The cutting deck of a slope mower swings on cranks. At the rear, each crank's pivot pin is held beside a chassis tube, and this piece joins the pin's outer end to that tube. Take the pivot's axis as datum.

- The chassis tube is 35 mm in diameter and runs fore and aft. Its centre is 39 mm above the axis and 31 mm inboard of this piece's inner face.
- A 40 mm boss, reamed to 20 mm for the pin, is welded against that inner face.
- The pin's flag lies on the outer face and is held by one M6 screw, 28 mm below the axis.
- When the deck strikes a stump, up to 2.4 kN acts fore and aft at the axis.
- The track passes at least 50 mm below the axis.
- Mud and wet grass; 400 a year.

The pivot hangs below and outside the tube, so a flat plate would miss it. I fold 6 mm S235 once: the plate stands upright at the pivot, and its top leans in by 35 degrees until it lies on the tube's flank, where it is welded. One laser blank and one bend replace a plate and a spacer.

It is 48 mm wide. The stump's blow bends it in its own plane over the 49 mm up to the tube: 2,400 × 49 over 2,304 mm³ is 51 MPa.

The boss guides the pin, so the hole here is only cut, at 20.5 mm, and can't fight the reamed bore. The flag's screw goes into an M6 thread in the plate, since the back is hard to reach. The lower end narrows and stops 40 mm below the axis, 10 mm clear of the track.

The model, in FreeCAD:

```python
"""Rear lug."""

import math

import FreeCAD as App
import Part
from FreeCAD import Vector


def sin(degrees):
    return math.sin(math.radians(degrees))


def cos(degrees):
    return math.cos(math.radians(degrees))


def tan(degrees):
    return math.tan(math.radians(degrees))


def polar(length, degrees, start=(0, 0)):
    return start[0] + length * cos(degrees), start[1] + length * sin(degrees)


HANGER_X = 481
HANGER_T = 10
TUBE = 35
RAIL_X = 460
RAIL_Z = 381
SIDE_X, SIDE_T, SIDE_LEAN, SIDE_BEND = HANGER_X + HANGER_T, 6, 35, 8
PIVOT_Z = 342
FLAG_L = 28
PIN_HOLE = 20.5


def round_corners(plate, x, y, radius):
    """Rounds the upright edges of the plate at (-x, y) and (x, y)."""
    edges = [e for e in plate.Edges
             if abs(abs(e.CenterOfMass.x) - x) < 0.01 and abs(e.CenterOfMass.y - y) < 0.01]
    return plate.makeFillet(radius, edges)


SIDE_TOUCH = polar(TUBE / 2, SIDE_LEAN, (RAIL_X, RAIL_Z))
SIDE_SLOPE = (SIDE_X - SIDE_TOUCH[0]) / sin(SIDE_LEAN) - SIDE_BEND * tan(SIDE_LEAN / 2)
SIDE_TOP = SIDE_TOUCH[1] - (SIDE_X - SIDE_TOUCH[0]) / tan(SIDE_LEAN) - SIDE_BEND * tan(SIDE_LEAN / 2)

half, top = 24, SIDE_TOP - PIVOT_Z

points = [(-half, top), (-half, -14), (-12, -FLAG_L - 12), (12, -FLAG_L - 12), (half, -14), (half, top)]
outline = Part.makePolygon([Vector(x, y, 0) for x, y in points + points[:1]])
plate = Part.Face(outline).extrude(Vector(0, 0, SIDE_T))
plate = round_corners(plate, half, -14, 10)
plate = round_corners(plate, 12, -FLAG_L - 12, 8)
plate = plate.cut(Part.makeCylinder(PIN_HOLE / 2, SIDE_T))
plate = plate.cut(Part.makeCylinder(6 / 2, SIDE_T, Vector(0, -FLAG_L, 0)))

# The bend folds the top edge down, and the flange runs on from it
a, b, up = Vector(-half, top, 0), Vector(half, top, 0), Vector(0, 0, SIDE_T)
centre = Vector(-half, top, -SIDE_BEND)
bend = Part.Face(Part.makePolygon([a, b, b + up, a + up, a])).revolve(centre, Vector(-1, 0, 0), SIDE_LEAN)

turn = App.Rotation(Vector(1, 0, 0), -SIDE_LEAN)
flange = Part.makeBox(2 * half, SIDE_SLOPE + 2, SIDE_T)
flange.Placement = App.Placement(centre + turn.multVec(Vector(0, 0, SIDE_BEND)), turn)

result = plate.multiFuse([bend, flange]).removeSplitter()
Part.show(result)
```
